A lap desk has a drawer in its right end, and a short frame member fills the end between the front rail and the drawer. It stops one opening leg and supports the outer end of a drawer runner. Measure from the frame's front face and lower edge. The front rail ends in three fingers, 12 mm long and 5.4 mm high, starting at heights 5.55, 16.55 and 27.55. The drawer's side passes at 78 mm and can wander 0.5 mm sideways. The runner, 20 x 5.5 mm, lies from 60.5 to 80.5 mm with its underside at height 21, and ends flush with the frame's end face. The leg, 10 mm thick with 1.5 mm rounded edges, lies from 13.6 to 23.6 mm. Its pivot is 32.2 mm inward of the end face at height 16, its flank is 13 mm from the pivot, and it leans outward 30° from vertical with up to 320 N. The desk's top rests at height 38. Yearly need: 30,000.

The stub is held at one end only by the front rail, so both of its joints matter. It is planed bamboo strip, 77 x 38 x 12 mm, sawn, routed and varnished.

At 77 mm long it stops 1 mm short of the drawer. The drawer can wander only 0.5 mm, so it never rubs here.

Three gaps, 5.6 mm high, interlock with the front rail's fingers. At the other end a housing 16.5 mm long and 5.6 mm high takes the runner through the full thickness, with 0.1 mm for glue. The runner then ties this free end back into the frame. Above the housing 11.4 mm of wood remains.

The leg's flank meets the inner face 7 mm up. The lower edge is bevelled from there at 30°, which gives the leg a seat 8.1 mm long in place of a sharp corner. Over the leg's 7 mm flat edge, 320 N makes 5.6 MPa.

The model, in CadQuery:

```python
"""Front stub. The origin is at mid-length and mid-thickness, at the height of the lower edge.

The frame's front face is x = -38.5; the stub's inner face is y = 6.
"""

from math import radians, tan
import cadquery as cq

frame_w = 306
rail_h, rail_t, finger = 38, 12, 5.5
end_gaps = (1, 3, 5)
glue_play = 0.1
gap_w = finger + glue_play
runner_w = 20
runner_z = 21
drawer_w = 150
groove_depth = 3
drawer_play, runner_play = 1, 0.5
stub_l = (frame_w - drawer_w) / 2 - drawer_play
runner_y = drawer_w / 2 - groove_depth + runner_play + runner_w / 2
runner_housing = runner_y + runner_w / 2 - drawer_w / 2 - drawer_play
splay, bevel_h = 30, 7                          # the open leg leans on the stub's bevel
ON_BASE = (True, True, False)


def rail_blank(length, gaps, ends):
    """A rail on edge along x, its inner face toward +y, with box-joint fingers at the given ends."""
    notches = (
        cq.Workplane("XY")
        .pushPoints([(s * (length - rail_t) / 2, 0, i * finger - glue_play / 2) for s in ends for i in gaps])
        .box(rail_t, rail_t, gap_w, centered=ON_BASE)
    )
    return cq.Workplane("XY").box(length, rail_t, rail_h, centered=ON_BASE).cut(notches)


def leg_bevel(start, end):
    """What is cut off a rail's lower inner edge to seat the open legs."""
    return (
        cq.Workplane("YZ", origin=(start, 0, 0))
        .polyline([(rail_t / 2, 0), (rail_t / 2, bevel_h), (rail_t / 2 - bevel_h * tan(radians(splay)), 0)])
        .close()
        .extrude(end - start)
    )


corner = -1

runner_slot = (
    cq.Workplane("XY", origin=(-corner * (stub_l - runner_housing) / 2, 0, runner_z))
    .box(runner_housing, rail_t, gap_w, centered=ON_BASE)
)

result = (
    rail_blank(stub_l, end_gaps, (corner,))
    .cut(leg_bevel(*sorted((corner * (stub_l / 2 - rail_t), -corner * stub_l / 2))))
    .cut(runner_slot)
)
```
